The body is the spine of a suction pool cleaner. Its axis leans 45° from vertical. Stations run up this axis from a datum 20 mm above the floor.

- Foot: a soft eight-sided groove, 99.2 mm across flats and 3 mm high, lies level, 25 mm above the floor.
- Valve cartridge, from below: 49 mm across from 33 to 40, then 45.4 mm, tapering 0.6° a side to 143. Suction pushes it up against a seat at 40. Two opposite barbs, 12 mm wide, reach from 20 to 24.5.
- Three rings slide on from above and must not turn. The first seats at 47, with a 55.8 mm bore below that. Bores above: 50.9 mm at 51, 48.9 mm at 147, 44.8 mm at 182.5. Keyways are 5.3 by 1.8 mm, up to 126.
- A nut with a male 40 by 3 mm trapezoidal thread clamps the rings at 182.5. Two teeth on it, reaching radius 20.7, must lock.
- Hose pull: 100 N.
- 30,000 a year, in pool water.

One ABS injection moulding carries everything, with walls of about 2.5 mm on the barrel and 2 mm round the thread. The outside steps and tapers to suit the three bores. Its shoulder at 47 is the seat for the first ring, and one key, 5 by 1.5 mm, stops all three from turning.

The body ends at 181, short of the nut's face at 182.5, so the nut clamps the rings and not the body. The internal thread has only 0.95 of a turn. A long core from below and a short one from above then meet on its crest, with no unscrewing core. It still gives 0.95 × π × 38.7 × 1.3 = 150 mm² of flank, or 0.7 MPa at 100 N. Twenty-four notches in the mouth take the nut's teeth.

At the foot, an eight-sided flange 100 mm across flats squeezes the soft groove by 0.4 mm a side. Two windows in the socket catch the barbs. Side slides form the outside and the windows.

CAD program (CadQuery, mm):

```python
"""Main body."""

import math
import cadquery as cq

LEAN = 45
AXIS_Z = 20  # height over the floor of the datum, from which z runs up the leaning axis
TUBE = cq.Location((0, 0, AXIS_Z), (0, 1, 0), LEAN)
PLAY = 0.3  # a side, so that sand washes out
DRAFT = 0.6
SLOPE = math.tan(math.radians(DRAFT))
LEAD = 0.5  # lead-in chamfers
S_MOUTH = 33
S_SEAT = 40
S_SOCKET = 47
S_KEY = 125
S_CARTRIDGE = 143
S_SHOULDER = 147
S_THREAD = 164
S_BODY = 181  # the body ends short of the nut's face, which so clamps the three rings
S_NUT = 182.5
FLANGE_AF, FLANGE_Z, FLANGE_T, FLANGE_EDGE_T = 100, 25, 4, 3.3
SOCKET_D, SOCKET_BORE, BARREL_D, BARREL_BORE, BODY_END_D = 55, 49.4, 48.6, 45.8, 44.5
KEY_W, KEY_H = 5, 1.5
THREAD_D = 40
THREAD_PITCH = 3
THREAD_DEPTH = 1.6
THREAD_FLANK = 15
THREAD_BACKLASH = 0.5
BODY_TURNS = 0.95  # under one turn, so that two straight cores form it
NOTCHES = 24
NOTCH_L = 3.2
DETENT_R = 1.8
DETENT_H = 0.3
CARTRIDGE_D = 45.4
SEAT_PLAY = 0.2
LATCH_W = 12
S_CATCH = 20
CATCH_L = 4.5


def turned(*points):
    """A half section (radius, height), revolved about the tube axis."""
    return cq.Workplane("XZ").polyline(points).close().revolve(360, (0, 0, 0), (0, 1, 0))


def level(z):
    """The level plane at a height over the floor, as a piece on the tube axis sees it."""
    return cq.Plane(TUBE.inverse * cq.Location((0, 0, z)))


def barrel_r(s):
    return BARREL_D / 2 + (S_SHOULDER - s) * SLOPE


def body_end_r(s):
    return BODY_END_D / 2 + (S_NUT - s) * SLOPE


def socket_bore_r(s):
    return SOCKET_BORE / 2 + (S_MOUTH - s) * SLOPE


def mirrored(*points):
    """An outline from its half on the +y side."""
    return [*points, *[(x, -y) for x, y in reversed(points) if y]]


S_NUT_RIDGE = S_THREAD + 2.5
S_BODY_RIDGE = S_NUT_RIDGE + 1.5 * THREAD_PITCH - THREAD_BACKLASH / 2 + 0.02  # the nut is drawn tight against it


def along_thread(start, turns, *points):
    """A section (radius, height over start), swept along the helix of the thread."""
    path = cq.Wire.makeHelix(THREAD_PITCH, turns * THREAD_PITCH, THREAD_D / 2, center=cq.Vector(0, 0, start))
    return cq.Workplane("XZ").polyline([(r, start + z) for r, z in points]).close().sweep(path, isFrenet=True)


def thread_section(way):
    """The ridge of the nut (1) or of the body (-1)."""
    crest, root = (THREAD_DEPTH - PLAY) / 2, -(THREAD_DEPTH + PLAY) / 2 - 0.3
    middle = THREAD_D / 2 - crest
    half = lambda out: (THREAD_PITCH - THREAD_BACKLASH) / 4 - out * math.tan(math.radians(THREAD_FLANK))
    return [(middle + way * out, side * half(out)) for out, side in ((root, -1), (crest, -1), (crest, 1), (root, 1))][::way]


def flange_outline(grown=0):
    """The eight-sided flange of the body; its front and rear sides are a little pointed, for draft."""
    a = FLANGE_AF / 2 + grown
    b = a * math.tan(math.radians(22.5))
    return mirrored((a, 0), (a - LEAD, b), (b, a), (-b, a), (LEAD - a, b), (-a, 0))


FLANGE_PLANE = level(FLANGE_Z)
S_BARREL_END = S_CARTRIDGE + 1
THREAD_BORE_R = THREAD_D / 2 + PLAY
MOUTH_R = THREAD_BORE_R + 0.1
DETENT_AT = MOUTH_R + DETENT_H - DETENT_R


def cartridge_r(s):
    return CARTRIDGE_D / 2 - (s - S_SEAT) * SLOPE


BODY_BORE = ((socket_bore_r(-S_MOUTH), -S_MOUTH), (SOCKET_BORE / 2, S_MOUTH), (SOCKET_BORE / 2 - 0.1, S_SEAT), (BARREL_BORE / 2, S_SEAT),
             (cartridge_r(S_BARREL_END) + SEAT_PLAY, S_BARREL_END), (THREAD_BORE_R + 0.3, S_BARREL_END + 1), (THREAD_BORE_R, S_BODY_RIDGE),
             (THREAD_BORE_R, S_BODY_RIDGE + BODY_TURNS * THREAD_PITCH), (MOUTH_R, S_BODY - LEAD), (MOUTH_R + 0.4, S_BODY))

body = turned((0, -S_MOUTH), (SOCKET_D / 2, -S_MOUTH), (SOCKET_D / 2, S_SOCKET), (barrel_r(S_SOCKET), S_SOCKET), (barrel_r(S_SHOULDER - 1), S_SHOULDER - 1), (BARREL_D / 2 - 1, S_SHOULDER),
              (body_end_r(S_SHOULDER), S_SHOULDER), (body_end_r(S_BODY), S_BODY - LEAD), (body_end_r(S_BODY) - 0.4, S_BODY), (0, S_BODY))
body = body.intersect(cq.Workplane(FLANGE_PLANE).rect(500, 500).extrude(300))

edge = FLANGE_AF / 2 + 1
flange_side = (
    cq.Workplane(cq.Plane(FLANGE_PLANE.origin, FLANGE_PLANE.yDir, FLANGE_PLANE.xDir))
    .polyline([(-edge, 0), (edge, 0), (edge, FLANGE_EDGE_T), (0, FLANGE_T), (-edge, FLANGE_EDGE_T)])
    .close()
    .extrude(FLANGE_AF, both=True)
)
flange = (
    cq.Workplane(FLANGE_PLANE)
    .polyline(flange_outline(-1)).close()
    .workplane(offset=1)
    .polyline(flange_outline()).close()
    .workplane(offset=FLANGE_T - 1)
    .polyline(flange_outline()).close()
    .loft(ruled=True)
    .intersect(flange_side)
)
body = body.union(flange)

# Key for the three rings
key = (
    cq.Workplane("XZ")
    .polyline([(1 - BARREL_D / 2, S_SOCKET), *[(-barrel_r(s) - KEY_H, s) for s in (S_SOCKET, S_KEY - 4)], (1 - BARREL_D / 2, S_KEY)])
    .close()
    .extrude(KEY_W / 2, both=True)
)
body = body.union(key).cut(turned((0, -S_MOUTH), *BODY_BORE, (0, S_BODY)))

# Windows for the latches of the cartridge, on the inlet side of its seat
windows = cq.Workplane("XY", origin=(0, 0, S_CATCH - SEAT_PLAY)).box(
    LATCH_W + 2 * PLAY, SOCKET_D + 1, CATCH_L + 2 * SEAT_PLAY, centered=(True, True, False)
)
body = body.cut(windows)

body = body.union(along_thread(S_BODY_RIDGE, BODY_TURNS, *thread_section(-1)))
notches = (
    cq.Workplane("XY", origin=(0, 0, S_BODY - NOTCH_L))
    .polarArray(DETENT_AT, 0, 360, NOTCHES)
    .circle(DETENT_R + 0.02)
    .extrude(NOTCH_L)
)
body = body.cut(notches)

result = body
```
